- Guard behind a switchboard's lower door: it keeps fingers off the live supply bars, yet lets an inspector see their joints.
- Datum: x from the middle, y from the cabinet front, z from the floor.
- The bars' front edges lie at y 370, at 400 V. They give off heat.
- At both sides stand steel struts, 334 apart, with 4.3 pilots for screws 5.5 at y 300, z 544.
- Below: a cable flange up to z 57. Above: a shelf's lip at z 646, which ends at y 340.
- An insulating brace of the bars, z 560 to 580, reaches forward to y 315. At y 337 it is 263 wide.
- It is pushed by hand at most, and comes off from the front for cable work.
- 200 a year.

Steel would hide the joints. I use clear flame-retardant polycarbonate, 2 mm thick, cut and bent, which needs no mould at 200 a year.

It is a U, 334 wide, with its sides bent toward the operator. They lie against the struts, so two screws from inside hold it and both can be reached from the front. The face stands at y 335 to 337, 33 mm before the copper. It runs from z 59 to 645, which leaves 1 to 2 mm to the cable flange and the shelf.

The brace comes through the face, so there is a window of 268 x 24 for it. The gap round it is about 2 mm, too small for a finger.

Fifteen slots near the foot let cool air in to the bars. They are 80 long but only 6 wide, half a test finger.

The part in CadQuery (millimetres):

```python
"""Lower link screen. x and y are the cabinet's; z = 0 is the screen's foot, 59 above the floor."""

import cadquery as cq

NARROW = 425
HEIGHT = 2000
THICK = 2
CLEAR = 6.5
STRUT_REACH = 45.5
STRUT_HOLE_DROP = 16
COMB_Z = (560, 1387)
COMB_THICK = 20
INCOMER_SHELF_Z, INCOMER_SHELF_END, INCOMER_SHELF_LIP = (682, 1357), 340, 36
LINK_SCREEN_SCREW_Y = 300
COMB_WINDOW = (268, COMB_THICK + 4)  # in the lower screen, for a comb's spine
LINK_SCREENS = {"Lower link screen": (59, INCOMER_SHELF_Z[0] - INCOMER_SHELF_LIP - 1, COMB_Z[0]), "Upper link screen": (INCOMER_SHELF_Z[1], HEIGHT - 7.5, COMB_Z[1])}  # foot, top and strut
CASSETTE_Z = 830


def link_screen(foot, top, strut):
    """Keeps fingers from the links behind each of the incomer's doors"""
    half, front, face = NARROW / 2 - STRUT_REACH - THICK / 2, LINK_SCREEN_SCREW_Y - 40, INCOMER_SHELF_END - 2 * THICK
    width, depth, height = 2 * half + THICK, face + THICK / 2 - front, top - foot

    # Folded sheet, with an inside bend radius of THICK
    inside = (
        cq.Workplane("XY", origin=(0, front, 0))
        .box(width - 2 * THICK, depth - THICK, height, centered=(True, False, False))
        .edges("|Z and >Y")
        .fillet(THICK)
    )
    part = (
        cq.Workplane("XY", origin=(0, front, 0))
        .box(width, depth, height, centered=(True, False, False))
        .edges("|Z and >Y")
        .fillet(2 * THICK)
        .cut(inside)
    )

    # Screw holes through both flanges
    screws = (
        cq.Workplane("YZ")
        .center(LINK_SCREEN_SCREW_Y, strut - STRUT_HOLE_DROP - foot)
        .circle(CLEAR / 2)
        .extrude(NARROW / 2, both=True)
    )

    # Vents in the face
    vents = (
        cq.Workplane("XZ", origin=(0, face, 80))
        .rarray(95, 20, 3, 5)
        .slot2D(80, 6)
        .extrude(THICK, both=True)
    )
    part = part.cut(screws).cut(vents)

    if strut < CASSETTE_Z:
        window = (
            cq.Workplane("XY", origin=(0, face, strut + COMB_THICK / 2 - foot))
            .box(COMB_WINDOW[0], 2 * THICK, COMB_WINDOW[1])
            .edges("|Y")
            .fillet(3)
        )
        part = part.cut(window)
    return part


result = link_screen(*LINK_SCREENS["Lower link screen"])
```
